The right upper arm of a toy robot is made in two halves that meet in an upright seam. This is the half toward the body. Origin: the shoulder axis in the seam, arm hanging plumb; mm.
- The torso's wall, 1.8 thick, lies 12 to 13.8 inward. Its two halves close round the arm in a hole of 8.2. The arm turns there and must not pull out.
- A steel cross shaft with a 3 mm square end reaches to 4 from the seam. One flat faces 42 degrees below straight ahead.
- Stops in the torso, 7.2 from the axis, need something to meet. It points up when the arm hangs 14 degrees back.
- The outer half has bosses for 2.2 mm screws at 13 and 24 below the axis, with spigots of 3.6.
- The forearm's cuff, bored 11.45 and 2.8 thick, turns on the elbow; its two halves close round it. Its axis starts 12.5 ahead and 37.5 down and points 36 degrees below level, and its wall lies 1.6 to 4.4 along that axis. An O-ring 9 × 1.5 gives friction.
- Pull: 67 N. 100,000 a year; two mould slides at most.

The torso closes round this half, so the catch is moulded on: a neck of 8 mm, with a flange of 13 mm and 1.6 mm thick behind the wall. Flange and shoulder leave the wall 0.2 mm on each side. Round the square socket the neck keeps about 40 mm², so 67 N makes 1.7 MPa. The flange lies across the draw, and two slides close round the neck.

A lug on the flange reaches 9.2 mm from the axis and meets the stops. It leans back 14 degrees from the arm's own upright, so it points up at rest.

The shaft's square is gripped for 6.7 mm in a blind socket, 0.03 mm under size, that widens toward its mouth.

The elbow ends in half of a hollow stem of 11.2 mm, with a groove for the O-ring and a flange of 13.4 mm that keeps the cuff on. Two wells take the screw heads on this side, hidden by the body. ABS with 1.8 mm walls suits screws and shape.

The model, in CadQuery:

```python
"""Right arm inner."""

import math
import cadquery as cq


def slope(angle):
    return math.tan(math.radians(angle))


ARM_X = 59
ARM_POSE = -14  # both arms at rest; ahead of plumb is plus
WALL = 1.8
RIB = 1.2
DRAFT, RIB_DRAFT = 1.2, 0.6
SEAM, PLAY, RUN = 0.01, 0.1, 0.2  # each half's stand-off from its parting; a locating and a running fit
SPANS = 14
SCREW_CLEAR = 2.4
WELL_D, WELL_TUBE, WELL_FLOOR = 4.6, 7, 2.2
SPIGOT_D, SPIGOT_H = 3.6, 0.8
STUB_X = 47
# rows of (z, half width, back, front, n)
UPPER_ARM = [(-37.5, 11.8, -13.5, 10, 2.2), (-31, 13.7, -15.5, 12, 2.2), (-23, 14.4, -16.2, 13, 2.2), (-15, 13.2, -14.6, 12.5, 2.3), (-8, 11.4, -12, 12, 3), (0, 11.3, -12, 12, 3.6), (12, 11.3, -12, 12, 3.6)]
CUFF, FOREARM_DROP = (12.5, -37.5), 36  # the cuff's centre, and how far the forearm points below level
ELBOW = [(-26.5, 10.6, -7, 15, 2.3), (-11, 11.2, -11, 14.3, 2.3), (0.8, 11, -11.6, 11.6, 2.1)]
ARM_SCREWS = [(0, -13), (0, -24)]
ARM_NECK_D, ARM_FLANGE_D, ARM_FLANGE_T, ARM_LUG = 8, 13, 1.6, (2.2, 9.2)  # the hub that the torso traps; half width and reach of its stop lug
STEM_D, STEM_BORE, STEM_FLANGE, CUFF_WALL = 11.2, 6, 13.4, (1.6, 4.4)  # the elbow's stem, and the wall of the cuff that turns on it
RING_D = 9
RING_GROOVE = 2
LIGHT_GRIP = 0.03
LEVER_POSE = -56
ARM_SHAFT_D = 4
ARM_SHAFT_L = 110
ARM_SQUARE = 3
ARM_SEAT = 7
ARM_HUB_X = STUB_X - WALL - RUN - ARM_FLANGE_T  # the inner end of each arm's hub


def rod(d, at, a, b, draft=0):
    """A round pin or hole along X from a to b, d across at a, narrowing by draft."""
    place, length = cq.Location(cq.Plane((a, *at), (0, 0.6, 0.8), (b - a, 0, 0))), abs(b - a)
    if draft:
        return cq.Solid.makeCone(d / 2, d / 2 - length * slope(draft), length).moved(place)
    return cq.Solid.makeCylinder(d / 2, length).moved(place)


def beyond():
    """All that lies on the inner side of the parting plane."""
    return cq.Workplane("YZ", origin=(-SEAM, 0, 0)).rect(600, 600).extrude(-300).val()


def half_outline(z, depth, back, front, n, lean_by, tilt):
    """Half an outline at z: from back to front at the parting, as deep as depth. n: 2 an ellipse, 6 nearly square."""
    y, half = (back + front) / 2, (front - back) / 2
    lean = min(lean_by * depth, 0.6 * half)
    turns = [k * math.pi / 400 for k in range(401)]
    rise = [abs(math.sin(t)) ** (2 / n) if 0 < k < 400 else 0 for k, t in enumerate(turns)]
    fine = [cq.Vector(-depth * r, y + (half - lean * r) * math.copysign(abs(math.cos(t)) ** (2 / n), math.cos(t)), z - tilt * depth * r) for t, r in zip(turns, rise)]
    run = [0]
    for a, b in zip(fine, fine[1:]):
        run.append(run[-1] + (b - a).Length)
    points, i = [fine[0]], 0
    for k in range(1, SPANS):
        s = run[-1] * k / SPANS
        while run[i + 1] <= s:
            i += 1
        points.append(fine[i] + (fine[i + 1] - fine[i]) * ((s - run[i]) / (run[i + 1] - run[i])))
    points.append(fine[-1])
    ways = [cq.Vector(-way * depth, -lean, -way * tilt * depth).normalized() * (run[-1] / SPANS) for way in (1, -1)]
    curve = cq.Edge.makeSpline(points, tangents=ways, parameters=list(range(SPANS + 1)), scale=False)
    return cq.Wire.assembleEdges([curve, cq.Edge.makeLine(fine[-1], fine[0])])


def rounded(row, depth, how):
    """Rows that close an end over depth: as a "dome", or "flat" with an edge of that radius."""
    z, half, back, front, n = row
    y, out = (back + front) / 2, []
    for f in (0.2, 0.3, 0.4, 0.5, 0.6, 0.7, 0.8, 0.87, 0.93, 0.97, 0.99, 1):
        k, edge = (f, 0) if how == "dome" else (1, abs(depth) * (1 - f))
        out.append((z + depth * (1 - math.sqrt(1 - f * f)), half * k - edge, y + (back - y) * k + edge, y + (front - y) * k - edge, n))
    return out


def even(rows, count):
    """Rows at even steps, on curves that pass through the given ones and never overshoot them."""
    steps = [math.hypot(b[0] - a[0], max(abs(v - u) for u, v in zip(a[1:4], b[1:4]))) for a, b in zip(rows, rows[1:])]
    rates = [[(v - u) / h for u, v in zip(a, b)] for a, b, h in zip(rows, rows[1:], steps)]
    slopes = [rates[0], *([2 * p * q / (p + q) if p * q > 0 else 0 for p, q in zip(a, b)] for a, b in zip(rates, rates[1:])), rates[-1]]
    out = []
    for i in range(count):
        s, k = i * sum(steps) / (count - 1), 0
        while k < len(steps) - 1 and s > steps[k]:
            s, k = s - steps[k], k + 1
        t, h = s / steps[k], steps[k]
        out.append([(1 + 2 * t) * (1 - t) ** 2 * a + t * (1 - t) ** 2 * h * p + t * t * (3 - 2 * t) * b + t * t * (t - 1) * h * q for a, b, p, q in zip(rows[k], rows[k + 1], slopes[k], slopes[k + 1])])
    return out


def laid(rows, wall, start, end, count):
    """The rows set in by wall, with their ends closed."""
    def inset(k, i):
        a, b = rows[max(k - 1, 0)], rows[min(k + 1, len(rows) - 1)]
        return wall * math.hypot(1, (b[i] - a[i]) / (b[0] - a[0]))

    rows = [(z, half - inset(k, 1), back + inset(k, 2), front - inset(k, 3), n) for k, (z, half, back, front, n) in enumerate(rows)]
    for way, (depth, how) in ((1, start), (-1, end)):
        first, *rest = rows[::way]
        first = (first[0] + way * wall, *first[1:])
        rows = (rounded(first, way * max(depth - wall, 1), how) + rest)[::way]
    return even(rows, count)


def body(rows, wall, start, end, count):
    """The inner half of a smooth upright solid through rows, with draft all round.
    start, end: (depth, "dome" or "flat"). With wall: the room inside."""
    rows = laid(rows, wall, start, end, count)
    near = [(rows[max(k - 1, 0)], rows[min(k + 1, count - 1)]) for k in range(count)]
    steep = [min(math.hypot(1, max(abs(b[2] - a[2]), abs(b[3] - a[3])) / (b[0] - a[0])), 4) for a, b in near]
    fan = [2 * (r[0] - rows[0][0]) / (rows[-1][0] - rows[0][0]) - 1 for r in rows]
    whole = cq.Solid.makeLoft([half_outline(*r, slope(DRAFT) * s, slope(DRAFT) * f) for r, s, f in zip(rows, steep, fan)])
    return whole if wall else whole.intersect(beyond())


ELBOW_AT = cq.Location((0, *CUFF), (1, 0, 0), -90 - FOREARM_DROP)  # z along the forearm, -y toward the thumb


def stem(wall=0):
    """The wrist's journal, with the groove for its O-ring and the flange that keeps the forearm on."""
    if wall:
        return cq.Workplane("XY", origin=(0, 0, -4)).circle(STEM_BORE / 2 + WALL - wall).extrude(13).val()
    r, flange, end = STEM_D / 2, STEM_FLANGE / 2, CUFF_WALL[1] + RUN
    low, high = (sum(CUFF_WALL) / 2 + way * RING_GROOVE / 2 for way in (-1, 1))
    profile = [(0, -4), (r, -4), (r, low - 0.05), (RING_D / 2, low + 0.05), (RING_D / 2, high - 0.05), (r, high + 0.05), (r, end), (flange, end + 0.1), (flange, end + 1.6), (0, end + 1.8)]
    return cq.Workplane("XZ").polyline(profile).close().revolve(360, (0, 0), (0, 1)).val().intersect(beyond())


def arm_form(wall=0):
    upper = body(UPPER_ARM, wall, (2.5, "flat"), (8, "flat"), 28)
    elbow = body(ELBOW, wall, (8, "dome"), (1.2, "flat"), 16)
    return upper.fuse(elbow.moved(ELBOW_AT), stem(wall).moved(ELBOW_AT)).clean()


def arm_hub():
    """The neck that runs in the torso's shoulder, and the flange behind it; its lug points up when the arm is at rest."""
    (half, reach), x0 = ARM_LUG, ARM_HUB_X - ARM_X
    x1 = x0 + ARM_FLANGE_T
    lug = (
        cq.Workplane("YZ", origin=(x0, 0, 0))
        .center(0, reach / 2)
        .rect(2 * half, reach)
        .extrude(ARM_FLANGE_T)
        .rotate((0, 0, 0), (1, 0, 0), -ARM_POSE)
    )
    bevel = (
        cq.Workplane("XY", origin=(0, 0, -12))
        .polyline([(x0, -10), (x1 - 0.1, -10), (x1, 0), (x1 - 0.1, 10), (x0, 10)])
        .close()
        .extrude(24)
    )
    return (
        cq.Workplane(obj=rod(ARM_FLANGE_D, (0, 0), x0, x1))
        .union(lug)
        .intersect(bevel)
        .union(rod(ARM_NECK_D, (0, 0), x0, -10))
    )


floor = ARM_SHAFT_L / 2 + 0.3 - ARM_X
posts = [rod(WELL_TUBE, at, 1, -45, -RIB_DRAFT) for at in ARM_SCREWS]
posts.append(rod(ARM_SHAFT_D + 3.4, (0, 0), floor + RIB, -15, -RIB_DRAFT))

arm = (
    cq.Workplane(obj=arm_form())
    .union(rod(9, (0, 0), STUB_X + RUN - ARM_X, -10, -DRAFT))
    .union(arm_hub())
    .cut(arm_form(WALL).cut(*posts))
)

# the blind socket for the shaft's square, eased toward its mouth
turn = math.radians(45 + LEVER_POSE - ARM_POSE)
seat = cq.Plane((floor, 0, 0), (0, math.cos(turn), math.sin(turn)), (-1, 0, 0))
flats, ease = ARM_SQUARE - LIGHT_GRIP, floor - ARM_SEAT + 17
socket = cq.Workplane(seat).polygon(4, flats * math.sqrt(2)).extrude(ARM_SEAT)
mouth = (
    cq.Workplane(seat)
    .workplane(offset=ARM_SEAT)
    .polygon(4, flats * math.sqrt(2))
    .workplane(offset=ease)
    .polygon(4, (flats + 2 * ease * slope(2)) * math.sqrt(2))
    .loft(ruled=True)
)
arm = arm.cut(socket).cut(mouth)

# the well, the clearance hole in its floor, and the socket for the other half's spigot
for at in ARM_SCREWS:
    arm = (
        arm.cut(rod(WELL_D, at, -WELL_FLOOR, -45, -RIB_DRAFT))
        .cut(rod(SCREW_CLEAR, at, 1, -4))
        .cut(rod(SPIGOT_D + PLAY, at, 1, -SPIGOT_H - PLAY))
    )

result = arm
```
